Round the foot of a stool's painted frame runs a projecting trim, and this part is one of its four sides. Its datum is the middle of the frame's lower edge on one flat outer face, which is 386 mm long and 68 mm high; the central 286 mm is a timber rail 20 mm thick, with a leg head at each end, and the next trim meets this one at right angles at both corners. People will lift the stool by it, with up to 300 N upward from one hand about 80 mm wide. It may rise 18 mm up the face and stand out 10 mm, which keeps the stool within 406 mm square, no fixing may show after painting, spills should not lie on it, and 2,400 a year are needed for indoor use.

Because this trim doubles as a handle, its joint to the frame sets its height. I choose an acacia strip 11 mm high at the back and 10 mm deep, glued on. With fingers 8 mm out, the glue line peels at 300 x 8 / (80 x 11² / 6) = 1.5 MPa, which wood glue can carry.

The top slopes down to 9 mm at the front so that spills run off. Both ends are mitred at 45 degrees, making the strip 386 mm long at the back, and neighbouring strips close the corner without showing end grain. One 2 mm radius rounds the front face's edges and tips, for fingers and for paint.

Three 1.1 mm pilot holes, at the middle and 125 mm either side, take thin pins that are filled over. All three land in the rail, clear of the leg heads. The strip is ripped to its bevel and mitre-sawn, then drilled and rounded in one router set-up.

CAD program (CadQuery, mm):

```python
"""Moulding. Mitred strip along x, sloped on top, with its back on y = 0; the edges and tips of its face are rounded."""

import cadquery as cq

APRON = 386
MOULD_W, MOULD_BACK_H, MOULD_FRONT_H, MOULD_R = 10, 11, 9, 2
PIN_PITCH = 125
PIN_PILOT_D = 1.1
PIN_XS, PIN_Z = (-PIN_PITCH, 0, PIN_PITCH), MOULD_BACK_H / 2

# plan of the 45 degree mitres, running past the strip at front and back
mitres = (
    cq.Workplane("XY")
    .polyline([
        (-APRON / 2 + MOULD_W, MOULD_W),
        (APRON / 2 - MOULD_W, MOULD_W),
        (APRON / 2 + 2 * MOULD_W, -2 * MOULD_W),
        (-APRON / 2 - 2 * MOULD_W, -2 * MOULD_W),
    ])
    .close()
    .extrude(2 * MOULD_BACK_H, both=True)
)

moulding = (
    cq.Workplane("YZ")
    .polyline([(0, 0), (0, MOULD_BACK_H), (-MOULD_W, MOULD_FRONT_H), (-MOULD_W, 0)])
    .close()
    .extrude(APRON / 2 + MOULD_W, both=True)
    .faces("<Y").edges().fillet(MOULD_R)
    .intersect(mitres)
    .copyWorkplane(cq.Workplane("XZ", origin=(0, -MOULD_W, 0)))
    .pushPoints([(x, PIN_Z) for x in PIN_XS])
    .hole(PIN_PILOT_D)  # pilot holes, filled over the pins before painting
)

result = moulding
```
